This shaft carries a servo motor's rotor and drives the customer's machine at up to 8000 rpm. Datum: mounting face, z rearward.

- Shaft end: 9 k6, tip at z = −20; key 3 × 3 × 14 centred at −10; M3 centre thread.
- Optional lip seal: runs on 12 mm, z = 1 to 8.
- Front bearing: 12 mm bore, z = 10.5 to 18.5, held both ways, with a 12 × 1 retaining ring in front.
- Rotor core: 12 mm bore, z = 31 to 59, pressed on from the rear, with a loose 2 mm ring at each end.
- Rear bearing: 8 mm bore, z = 68.5 to 75.5, pushed forward by 80 N.
- Encoder hub: 1:10 taper, 7.8 mm at z = 83; hub floor at z = 91; its M3 screw reaches 7 mm in.

Loads are 150 N radial at z = −10, 50 N axial and 1.33 N m. Make 12,000 a year.

Every fit but the key's is round and on one axis, so the shaft is turned from C45 bar. The shaft end, bearing seats and taper are ground between the centre holes at both ends.

A 15 mm collar between z = 18.5 and 29 separates the front bearing from the rotor and stops both. Behind it the diameters only fall: 12.02 mm for the core's press fit, an 11 mm neck, 8.005 mm for the rear bearing and 7.8 mm before the taper. Each part fitted from the rear therefore slides freely until it reaches its seat. The shaft ends at z = 90, 1 mm short of the hub's floor, so the taper seats first.

The weakest place under the radial load is the 8.7 mm relief at the front shoulder: 150 × 10 / 64.6 = 23 MPa, low for C45. The keyway is 2.98 mm wide, which holds the 3 mm key tight.

CAD program (CadQuery, mm):

```python
"""Shaft."""

import math
import cadquery as cq

LEAD = 0.5  # lead-in chamfers
M3 = 3
M3_PITCH = 0.5
M3_CORE = M3 - M3_PITCH
FRONT_BEARING, FRONT_BEARING_AT = (12, 28, 8, 4.8), 10.5
REAR_BEARING, REAR_BEARING_AT = (8, 22, 7, 4), 68.5
FRONT_BEARING_END, REAR_BEARING_END = FRONT_BEARING_AT + FRONT_BEARING[2], REAR_BEARING_AT + REAR_BEARING[2]
SHAFT_CLIP_D = 11.5
SHAFT_GROOVE_W = 1.1
SHEET = 0.5
SHEETS = 56
STACK_AT = 31
STACK_L = SHEET * SHEETS
STACK_END = STACK_AT + STACK_L
CORE_BORE = 12
BALANCE_T = 2
TAPER_D, TAPER_AT, TAPER_L, TAPER = 7.8, 83, 7, 1 / 10
SHAFT_D, SHAFT_OUT, TIP_CHAMFER = 9, 20, 0.8
KEY_W, KEY_L, KEY_AT, KEYWAY_W, KEYWAY_DEPTH = 3, 14, -10, 2.98, 1.8  # P9
CENTRE_D, CENTRE_THREAD, CENTRE_DRILL = 4.6, 9, 12
FRONT_JOURNAL, REAR_JOURNAL = FRONT_BEARING[0] + 0.005, REAR_BEARING[0] + 0.005  # k5
SHOULDER_RELIEF_D = SHAFT_D - 0.3
COLLAR_D, CORE_SEAT, NECK_D = 15, CORE_BORE + 0.02, 11  # the core's seat has a light straight knurl
SHAFT_END = TAPER_AT + TAPER_L


def slope(angle):
    return math.tan(math.radians(angle))


def section(points):
    """Half a section of (diameter, z) corners, to revolve about z."""
    return cq.Workplane("XZ").polyline([(d / 2, z) for d, z in points]).close()


def band(inside, outside, z0, z1):
    return section([(inside, z0), (outside, z0), (outside, z1), (inside, z1)])


def tapped_hole(thread, drill):
    """An M3 hole from z = 0 downward, with a 60 degree centre at its mouth and the drill's point."""
    return section([(0, 0), (CENTRE_D, 0), (M3, -(CENTRE_D - M3) / 2 / slope(30)), (M3, -thread),
                    (M3_CORE, -thread), (M3_CORE, -drill), (0, -drill - M3_CORE / 2 * slope(20))]).revolve()


CORE_SEAT_AT, CORE_SEAT_END = STACK_AT - BALANCE_T, STACK_END + BALANCE_T
SHAFT_GROOVE_AT = FRONT_BEARING_AT - SHAFT_GROOVE_W


def shaft_front():
    """From the tip to the collar."""
    return [(SHAFT_D - 2 * TIP_CHAMFER, -SHAFT_OUT), (SHAFT_D, TIP_CHAMFER - SHAFT_OUT), (SHAFT_D, 0),
            (FRONT_JOURNAL - 2 * LEAD, 0), (FRONT_JOURNAL, LEAD), (FRONT_JOURNAL, FRONT_BEARING_END),
            (COLLAR_D - 0.6, FRONT_BEARING_END), (COLLAR_D, FRONT_BEARING_END + 0.3)]


def taper_d(station):
    return TAPER_D - (station - TAPER_AT) * TAPER


def shaft_rear():
    """From the encoder's taper to the collar; the bearing passes freely up to its journal."""
    tip = SHAFT_END - 0.3
    return [(taper_d(tip) - 0.6, SHAFT_END), (taper_d(tip), tip), (TAPER_D, TAPER_AT),
            (TAPER_D, REAR_BEARING_END + 1), (REAR_JOURNAL, REAR_BEARING_END + LEAD),
            (REAR_JOURNAL, REAR_BEARING_AT), (NECK_D - 0.6, REAR_BEARING_AT), (NECK_D, REAR_BEARING_AT - 0.3),
            (NECK_D, CORE_SEAT_END + 1.5), (CORE_SEAT, CORE_SEAT_END), (CORE_SEAT, CORE_SEAT_AT),
            (COLLAR_D - 0.6, CORE_SEAT_AT), (COLLAR_D, CORE_SEAT_AT - 0.3)]


centre = tapped_hole(CENTRE_THREAD, CENTRE_DRILL)
keyway = (
    cq.Workplane("YZ", origin=(SHAFT_D / 2 - KEYWAY_DEPTH, 0, 0))
    .center(0, KEY_AT)
    .slot2D(KEY_L, KEYWAY_W, 90)
    .extrude(KEY_W)
)

shaft = (
    section([(0, -SHAFT_OUT), *shaft_front(), *shaft_rear()[::-1], (0, SHAFT_END)]).revolve()
    .cut(band(SHAFT_CLIP_D, COLLAR_D, SHAFT_GROOVE_AT, FRONT_BEARING_AT).revolve())
    .cut(band(SHOULDER_RELIEF_D, COLLAR_D, -SHAFT_GROOVE_W, 0).revolve())
    .cut(centre.rotate((0, 0, 0), (1, 0, 0), 180).translate((0, 0, -SHAFT_OUT)))
    .cut(centre.translate((0, 0, SHAFT_END)))
    .cut(keyway)
)

result = shaft
```
